- Job: carries one rubber mount of a diesel engine and its pumps inside a tracked machine's hull.
- Datum: the mount's vertical axis, at the underside of the mount.
- Mount: 75 mm across, with an M12 stud that reaches 20 mm down. Its whole underside should be supported.
- Hull: a flat, vertical steel wall, 8 mm thick, 49 mm to one side of the axis. Nothing else is near enough to hold the shelf.
- Load: 790 N at rest. With 4 g jolts and the engine's torque, 3.6 kN downward.
- Surroundings: oil, water and chaff collect below. A spanner can't easily reach under the shelf.
- Needed: 160 a year.

The shelf is a cantilever from the hull wall, and the mount must screw in from above. I laser-cut it from 15 mm S355 and weld its straight edge to the wall.

That edge is 120 mm long. 3.6 kN on a 49 mm lever is 176 Nm, and 120 × 15 has a section modulus of 4,500 mm³, so the root sees 39 MPa. Toward the free end the plate narrows to 84 mm, which still lies under the whole 75 mm mount. The two free corners are rounded by 20 mm.

The hole is tapped M12 right through. With 15 mm of thread the stud holds without a nut, so nobody has to reach underneath. Its last 5 mm stand out below.

The part in OpenSCAD (millimetres):

```openscad
// Engine shelf.

$fn = 96;

PLATE = 8;
STOUT = 10;
SLAB = 15;
WIDTH = 1004;
TRACK_W = 230;
TRACK_X = (WIDTH - TRACK_W) / 2;
FRAME_HALF = 75;
FRAME_IN = TRACK_X - FRAME_HALF - STOUT;
PAD_T = 40;
TUB_OUT = FRAME_IN - PAD_T;
TUB_IN = TUB_OUT - PLATE;
MOUNT_X = 205;

reach = TUB_IN - MOUNT_X;
corner_r = 20;
half = (90 + atan2(60 - 42, reach + 42)) / 2;  // half the angle at a rounded corner
corner_x = -42 + corner_r;
corner_y = 42 - corner_r / tan(half);
eps = 0.01;

module outline() {
    hull() {
        polygon([[reach, -60], [reach, 60], [corner_x, corner_y], [corner_x, -corner_y]]);
        for (side = [-1, 1])
            translate([corner_x, side * corner_y])
                circle(r = corner_r);
    }
}

module shelf() {
    difference() {
        translate([0, 0, -SLAB])
            linear_extrude(height = SLAB)
                outline();
        translate([0, 0, -SLAB - eps])
            cylinder(d = 12, h = SLAB + 2 * eps);
    }
}

shelf();
```
